A miniature guide rail, 275 mm long, is screwed down onto an aluminium base that has no threads under the rail. Its eleven M3 screws stand 25 mm apart, the first 20 mm from the rail's end. We need what they screw into, hidden in a slot under the rail: 8.6 mm wide and 3.4 mm high inside, open to the rail through a 4.2 mm mouth. The screws reach 4 mm past the slot's upper lips, and a groove in its floor leaves room for their tips. Each is tightened to 1.9 N m, which pulls with about 3.15 kN. The piece slides in from the base's end, and 1,200 are used a year in dry workshops.

Eleven loose nuts would have to be lined up one by one under the rail. A single bar with all the threads at the rail's pitch lines up once.

It is flat C45 bar, 8 x 3 mm, sawn to 260 mm, tapped and blackened. The bar slides freely in the slot and bears on about 1.5 mm of flat lip at each side. It runs 5 mm past the first and last thread.

The 3 mm of thickness gives six turns of M3 thread, with about π x 3 x 3 x 0.75 = 21 mm² in shear. At 3,150 N that is 150 MPa. C45 holds it with ease, while soft extruded aluminium would be about to strip. The screws come 1 mm out of the far side, so every turn is used.

The model, in CadQuery:

```python
"""Rail strip."""

import cadquery as cq

STRIP_W, STRIP_T, STRIP_END = 8, 3, 5  # width, thickness, and length past the first and last thread
RAIL_HOLES = 11
RAIL_PITCH = 25
RAIL_END = 20
RAIL_HOLE_X = [RAIL_END + RAIL_PITCH * k for k in range(RAIL_HOLES)]


def nut_strip(size, holes, start, end, width, thickness, lead=0.2):
    """Flat bar from x = start to end whose top lies at z = 0, tapped at each x of holes."""
    return (
        cq.Workplane("XY")
        .box(end - start, width, thickness)
        .translate(((start + end) / 2, 0, -thickness / 2))
        .faces(">Z")
        .workplane(origin=(0, 0, 0))
        .pushPoints([(x, 0) for x in holes])
        .hole(size)
        .faces(">Z")
        .edges("%CIRCLE")
        .chamfer(lead)
    )


RAIL_STRIP = (3, RAIL_HOLE_X, RAIL_HOLE_X[0] - STRIP_END, RAIL_HOLE_X[-1] + STRIP_END, STRIP_W, STRIP_T)

result = nut_strip(*RAIL_STRIP)
```
